- Stops the shuttling spool of an air valve at one end of its travel, and takes up the play of the liner it runs in.
- Datum: the liner's end face, 34.9 mm outside and 22 mm inside, in a 38 mm bore.
- Behind: a cap whose spigot ends 4 mm from the datum. It bears with an outer ring and a middle post about 8 mm across.
- The spool is 22 mm in diameter and must stop with its end 6 mm inside the liner.
- Signal air enters the liner through 3.5 mm holes centred 3 mm inside it. It must reach the spool's end at once and start it back.
- Push on the stop: 7 bar over the spool's end, 266 N, about 150 times a minute.
- Oily or damp air, -20 to 80 °C.
- Two per valve, 10,000 a year.

One moulding can do both jobs: a disc for the liner and a nose for the spool. TPU takes repeated knocks and injection-moulds cheaply in this quantity, fed from behind the nose. It must be a polyether grade: the polyester kind breaks down in warm, damp air.

The disc is 4.4 mm thick in a 4 mm space. That 0.4 mm of squeeze keeps the liner from rattling. At 37.4 mm across, it drops into the bore freely.

The nose is 6 mm long, which sets the spool's stopping place. It is only 8 mm across at its tip, for two reasons: the cap's post stands straight behind it, and a wide ring stays open round it for signal air. Even with the spool at rest on the nose, air acts on about 330 of its 380 mm², a push of 230 N. Rounded edges at tip and root spare the rubber from tearing.

The model, in CadQuery:

```python
"""Spool bumper."""

import cadquery as cq

PORT_PITCH = 14
SLEEVE_D = 38
SLEEVE_END = 60
SPOOL_END = 47
SPOOL_TRAVEL = PORT_PITCH
CUSHION_T = 4

nose = SLEEVE_END - SPOOL_END - SPOOL_TRAVEL / 2
bumper = (
    cq.Workplane("XZ")
    .polyline([
        (0, CUSHION_T + 0.4),
        (SLEEVE_D / 2 - 0.4, CUSHION_T + 0.4),
        (SLEEVE_D / 2 - 0.3, 0),
        (4.3, 0),
        (4, -nose),
        (0, -nose),
    ])
    .close()
    .revolve(360, (0, 0), (0, 1))
    .edges("%CIRCLE")
    .filter(lambda e: e.radius() < 5)
    .fillet(0.8)
)

result = bumper
```
